One lid per craft, 200,000 a year, closes the slide-in battery case of a toy quadcopter. Datum: floor under the craft's centre, tail +y, mm. The tray is 27.6 wide with 0.8 walls, its rim at z 10.9 from y −8 to 63.4. Its sides have windows 3.4 long at y −2.5 and 51, with upper edges at z 6.55. The case slides in over a floor at z 1.0 and under ramps at z 11.9, x ±12.4, from y 52; it must not go in upside down. The tray's underside is z 1.1. Inside, these must stay down: the socket, 9 wide, top z 7.9, y −7.1 to −2.6; and the charger board, top z 8.35, x −2.1 to 12.9, y 53.3 to 62.9, whose lamp at (3.9,59.6) must show. A latch tongue in the tray's floor, top z 2.5, needs 0.8 of lift and no more than 2. Dry use.

Assembly should be one push, so the lid snaps on: polypropylene, 0.8 thick, with four barbs 3 wide on short legs. Each leg bends by 0.35 over about 4.5, a strain of 3 × 0.9 × 0.35 / (2 × 4.5²) = 2.3 %, which the material takes. Notches in the lid's edges let the mould form the barbs without slides.

The top lies at z 11.7, 0.2 under the ramps. Two ribs, 2.2 high at x ±9.5, pass between the ramps when the case is the right way up. Upside down they make it 12.8 high, where only 10.9 is free.

Below, one rib ends 0.05 above the socket and another 0.05 above the charger. A peg backs the charger's end and stops the latch after 1.3 of lift at that point. A 1.5 hole shows the lamp.

The part in build123d (millimetres):

```python
"""Battery lid."""

from math import radians, tan
from build123d import *

DRAFT = 1.0
BORE_DRAFT = 0.6  # on ribs, bosses and in bores
TAIL_Y = 64.5
PACK_W = 27.6
PACK_FRONT_Y = -8
PACK_Z = 1.1
PACK_H = 10.6
PACK_WALL = 0.8
LATCH_T = 1.4
LATCH_TIP_Y = 60
RAMP_Y = 52
KEY_X, KEY_H = 9.5, 2.2  # two ribs stiffen the lid, and stop a pack that is upside down at the ramps
SNAP_YS, SNAP_W, SNAP_Z, SNAP_BARB = (-2.5, 51), 3, 6.5, 0.4
CONNECTOR = (9, 4.5, 5)
CHARGER = (15, 9.6, 0.8)
CHARGER_Y = 58.1
USB_SHELL = (5.6, 7.5, 2.5)


def lean(height, draft=DRAFT):
    return abs(height) * tan(radians(draft))


def inset(points, by):
    """An anticlockwise outline, moved inward."""
    moved = []
    for before, here, after in zip([points[-1], *points[:-1]], points, [*points[1:], points[0]]):
        a, b = (Vector(*here) - Vector(*before)).normalized(), (Vector(*after) - Vector(*here)).normalized()
        k = by / (1 + a.dot(b))
        moved.append((here[0] - k * (a.Y + b.Y), here[1] + k * (a.X + b.X)))
    return moved


def oblong(x0, x1, y0, y1):
    (x0, x1), (y0, y1) = sorted((x0, x1)), sorted((y0, y1))
    return [(x0, y0), (x1, y0), (x1, y1), (x0, y1)]


def wire_at(points, z, radius=0, count=None):
    """With a count, only so many corners are rounded, the foremost first."""
    wire = Wire.make_polygon([(x, y, z) for x, y in points])
    return Face(wire).fillet_2d(radius, wire.vertices().sort_by(Axis.Y)[:count]).outer_wire() if radius else wire


def stack(*levels):
    """A faceted solid through outlines (z, points), (z, points, corner radius) or (z, points, corner radius, count)."""
    return Solid.make_loft([wire_at(points, z, *radius) for z, points, *radius in sorted(levels, key=lambda level: level[0])], ruled=True)


def prism(points, z0, z1, draft=BORE_DRAFT, radius=0):
    """An outline drawn from z0 to z1, narrowing by its draft."""
    by = lean(z1 - z0, draft)
    return stack((z0, points, radius), (z1, inset(points, by), radius and radius - by))


def peg(at, d, z0, z1, draft=BORE_DRAFT):
    """A round boss or core pin of diameter d at z0, narrowing towards z1."""
    plane = Plane((*at, z0), x_dir=(1, 0, 0), z_dir=(0, 0, 1 if z1 > z0 else -1))
    return Solid.make_cone(d / 2, d / 2 - lean(z1 - z0, draft), abs(z1 - z0), plane) if draft else Solid.make_cylinder(d / 2, abs(z1 - z0), plane)


def both_sides(*solids):
    return [copy for s in solids for copy in (s, s.mirror(Plane.YZ))]


PACK_TOP_Z = PACK_Z + PACK_H
CONNECTOR_Z = PACK_Z + PACK_WALL + 1
LID_Z = PACK_TOP_Z - PACK_WALL
CAP_Y = TAIL_Y - 1.1  # the tray's rear wall rises to close the hull's mouth
SOCKET_FACE_Y = PACK_FRONT_Y + PACK_WALL + 0.1
CHARGER_X, CHARGER_Z = PACK_W / 2 - PACK_WALL - 0.1 - CHARGER[0] / 2, LID_Z - 0.05 - USB_SHELL[2] - CHARGER[2]
CHARGER_LAMP = (-1.5, 1.5)  # from its board's middle


def snap_reliefs():
    """The notches in the lid's edges, through which the mould forms its barbs."""
    return both_sides(*[prism(oblong(PACK_W / 2 - PACK_WALL - 0.1, PACK_W / 2 + 1, y - SNAP_W / 2 - 0.3, y + SNAP_W / 2 + 0.3), SNAP_Z, PACK_TOP_Z + 1, -BORE_DRAFT) for y in SNAP_YS])


edge, inner, charger_end = oblong(-PACK_W / 2, PACK_W / 2, PACK_FRONT_Y, CAP_Y - 0.1), PACK_W / 2 - PACK_WALL - 0.05, CHARGER_X - CHARGER[0] / 2
hook = [(LID_Z, -1, SNAP_BARB + 0.06, 0.06), (SNAP_Z - 0.4, -0.9, SNAP_BARB, 0), (SNAP_Z - 1.6, -0.87, -0.15, -0.02)]  # z, its back and its front from the tray's wall, more width
with BuildPart() as lid:
    add(prism(edge, LID_Z, PACK_TOP_Z, 15, 1))
    add(both_sides(*[stack(*[(z, oblong(inner + back, inner + front, y - SNAP_W / 2 - more, y + SNAP_W / 2 + more)) for z, back, front, more in hook]) for y in SNAP_YS]))
    add(snap_reliefs(), mode=Mode.SUBTRACT)
    add(both_sides(stack(*[(z, oblong(KEY_X - w, KEY_X + w, PACK_FRONT_Y + by, RAMP_Y - by)) for z, w, by in ((PACK_TOP_Z, 0.45, 0.5), (PACK_TOP_Z + KEY_H, 0.4, 2))])))
    add(prism(oblong(-3, 3, SOCKET_FACE_Y + 1.5, SOCKET_FACE_Y + 2.5), LID_Z, CONNECTOR_Z + CONNECTOR[2] + 0.05))  # keeps the socket down
    add(prism(oblong(charger_end + 0.3, charger_end + 1.2, CHARGER_Y + 2.5, CHARGER_Y + 4.5), LID_Z, CHARGER_Z + CHARGER[2] + 0.05))  # keeps the charger down
    add(peg((charger_end - 1.25, LATCH_TIP_Y - 1.5), 2.4, LID_Z, PACK_Z + LATCH_T + 1.3, DRAFT))  # backs the charger, and keeps the latch from being pushed too far
    with Locations((CHARGER_X + CHARGER_LAMP[0], CHARGER_Y + CHARGER_LAMP[1], 0)):  # the charging lamp shows here
        Hole(0.75)

result = lid.part
```
